Design the shaft of a 20,000 rpm motor, 1,000 a year. Measured from the motor's rear face, a ring magnet of 4 mm bore sits from 2 to 5 mm, bearings of 5 mm bore and 4 mm width start at 6.2 and 43.7 (inner rings 7.6 mm outside), and a steel rotor core with a 6.5 H7 bore, 23 mm long, must end at 42.0. The shaft leaves through a 6 mm hole that ends at 51 and gives a plain 5 h6 output to 75. It passes 0.3 N·m from the core and takes 20 N sideways at the tip, where a 50 g pinion is pressed on while a 3 mm pin backs the other end.

The bearings want hard, true journals, so I turn it in 420 stainless, harden it and grind it between the centres in its ends.

The journals are 5.004 mm for a light press in the bearings, each against a 6.4 mm shoulder that touches only the inner ring. The core grips a land 6.522 mm across and 10 mm long. Behind the land the shaft is 6.4 mm, so the core slides freely until the last stretch. An 8.2 mm collar, 1 mm thick, stops it and lets the press back the shaft there.

Necks 0.15 mm deep give the grinding wheel room at the shoulders. The one at the front bearing is the weak section: 20 N at the tip puts 570 N·mm on 4.7 mm, or 56 MPa, and the torque brings it to about 62 MPa, which is low for this steel. The tail is 3.96 mm, to glue the magnet on and to meet the pin.

The model, in OpenSCAD:

```openscad
// Shaft.

$fn = 96;

BODY_L = 51;
BREAK = 0.2;  // chamfer of the rear bearing's shoulder
LEAD_IN = 0.3;
STATOR_SHOULDER_Z = 40.5;
LIP_T = 1.5;
REAR_BEARING_Z = 6.2;
BEARING_BORE = 5;
BEARING_W = 4;
WAVE_H = 1.8;
SHEET_T = 0.35;
SHEETS = 57;  // stacked to height, within half a sheet
SHAFT_D = 5;  // h6
SHAFT_TIP_Z = 75;
BEARING_GRIP = 0.004;  // k5 under the 695 bearings
CORE_SEAT_D = 6.5;
CORE_SEAT_L = 10;
CORE_GRIP = 0.022;  // r5 in the core's H7 bore
SHANK_D = 6.4;
COLLAR_D = 8.2;  // the core stops on the collar, steel on steel
COLLAR_L = 1;
TAIL_D = 4;
TAIL_Z = 2;
RELIEF_W = 1;
RELIEF_DEPTH = 0.15;
CENTRE_D = 1.2;  // 60 degree centre in each end
GLUE_PLAY = 0.04;
MAGNET_L = 10;
MAGNET_ROWS = 2;
RING_T = 1.5;
SENSE_L = 3;
FRONT_SEAT_Z = BODY_L - LIP_T;
FRONT_BEARING_Z = FRONT_SEAT_Z - WAVE_H - BEARING_W;
STACK_L = SHEETS * SHEET_T;
STACK_Z = STATOR_SHOULDER_Z - STACK_L;
STACK_MID = STACK_Z + STACK_L / 2;
MAGNET_Z = STACK_MID - MAGNET_ROWS * MAGNET_L / 2;
SLEEVE_Z = MAGNET_Z - RING_T;
SLEEVE_L = MAGNET_ROWS * MAGNET_L + 2 * RING_T;
COLLAR_Z = SLEEVE_Z + SLEEVE_L;
CORE_SEAT_Z = COLLAR_Z - RELIEF_W - CORE_SEAT_L;
CENTRE_DEPTH = CENTRE_D / 2 / tan(30);

// Radius and z from the tail to the tip, with the centres.
module shaft_profile() {
    output = SHAFT_D / 2;
    journal = (BEARING_BORE + BEARING_GRIP) / 2;
    seat = (CORE_SEAT_D + CORE_GRIP) / 2;
    tail = (TAIL_D - GLUE_PLAY) / 2;
    neck = SHAFT_D / 2 - RELIEF_DEPTH;
    seat_neck = CORE_SEAT_D / 2 - RELIEF_DEPTH;
    shank = SHANK_D / 2;
    collar = COLLAR_D / 2;
    step = TAIL_Z + SENSE_L;
    shoulder = REAR_BEARING_Z + BEARING_W;

    polygon([
        [0, TAIL_Z + CENTRE_DEPTH],
        [CENTRE_D / 2, TAIL_Z],
        [tail - LEAD_IN, TAIL_Z],
        [tail, TAIL_Z + LEAD_IN],
        [tail, step],
        [journal - LEAD_IN, step],
        [journal, step + LEAD_IN],
        [journal, shoulder - RELIEF_W],
        [neck, shoulder - RELIEF_W],
        [neck, shoulder],
        [shank - BREAK, shoulder],
        [shank, shoulder + BREAK],
        [shank, CORE_SEAT_Z - RELIEF_W],
        [seat, CORE_SEAT_Z],
        [seat, COLLAR_Z - RELIEF_W],
        [seat_neck, COLLAR_Z - RELIEF_W],
        [seat_neck, COLLAR_Z],
        [collar, COLLAR_Z],
        [collar, COLLAR_Z + COLLAR_L],
        [shank, COLLAR_Z + COLLAR_L],
        [shank, FRONT_BEARING_Z],
        [neck, FRONT_BEARING_Z],
        [neck, FRONT_BEARING_Z + RELIEF_W],
        [journal, FRONT_BEARING_Z + RELIEF_W],
        [journal, FRONT_SEAT_Z],
        [output, BODY_L],
        [output, SHAFT_TIP_Z - LEAD_IN],
        [output - LEAD_IN, SHAFT_TIP_Z],
        [CENTRE_D / 2, SHAFT_TIP_Z],
        [0, SHAFT_TIP_Z - CENTRE_DEPTH]
    ]);
}

rotate_extrude() shaft_profile();
```
